One ring sits at each end of a magnet rotor, and metal is taken from it to balance the rotor for 3000 rpm. It presses onto an 18.04 mm steel shaft seat and lies flat against a steel sleeve of 32.5 mm outside diameter and the ends of magnets that reach 38.5 mm. The finished rotor has to pass through a 40 mm stator bore, and the seat runs 6 mm beyond the sleeve at the rear; in front, the ring stops on a 23 mm shoulder. It must stay tight with the rotor 100 K above room temperature. We use 800 a year.

Against the magnets' ends, a steel ring would lead flux from pole to pole past the air gap. Brass doesn't, and it turns and drills easily.

Brass grows more than the shaft, though: 18 x 9e-6 x 100 = 0.016 mm. The bore is therefore reamed to 17.98, which gives 0.06 mm of grip cold and keeps most of it hot.

At 38 mm outside, the ring covers nearly the whole magnet end and stays inside the magnets' own diameter. It is 5 mm thick, within the 6 mm of seat.

Twelve 3 mm holes at 14 mm radius are drilled beforehand, with 3.5 mm of metal on either side. The balancer opens up whichever lie on the heavy side, to 4.5 mm at most, and stops when the drill's point meets the steel sleeve. A 5 mm drill would rub on the 23 mm shoulder in front; taken right through, it would reach 16.5 mm radius, past the sleeve's 16.25, and cut into the magnets. One hole opened with a 118 degree drill of 4.5 mm loses 0.29 g, or 4.1 g mm.

The model, in FreeCAD:

```python
"""Balance ring. Its holes are opened up to balance the rotor."""

import FreeCAD as App
import Part
from FreeCAD import Vector

EDGE = 0.3  # broken edge
LEAD = 0.5  # lead-in of seats and shaft ends
RING_D, RING_T, RING_HOLES, RING_HOLE_D, RING_HOLE_R = 38, 5, 12, 3, 14
RING_BORE = 17.98  # reamed undersize, so that the brass stays tight on the shaft when the rotor is hot


def rims(shape, diameter):
    """The circular edges of a turned piece at a diameter."""
    return [e for e in shape.Edges
            if isinstance(e.Curve, Part.Circle) and abs(e.Curve.Radius - diameter / 2) < 1e-4]


def bush(bore, outside, length, lead=EDGE):
    """A plain ring that stands on z = 0."""
    body = Part.makeCylinder(outside / 2, length)
    body = body.cut(Part.makeCylinder(bore / 2, length + 2, Vector(0, 0, -1)))
    body = body.makeChamfer(EDGE, rims(body, outside))
    return body.makeChamfer(lead, rims(body, bore))


ring = bush(RING_BORE, RING_D, RING_T, LEAD)
hole = Part.makeCylinder(RING_HOLE_D / 2, RING_T + 2, Vector(RING_HOLE_R, 0, -1))
ring = ring.cut([hole.rotated(Vector(0, 0, 0), Vector(0, 0, 1), i * 360 / RING_HOLES)
                 for i in range(RING_HOLES)])

result = ring
Part.show(result)
```
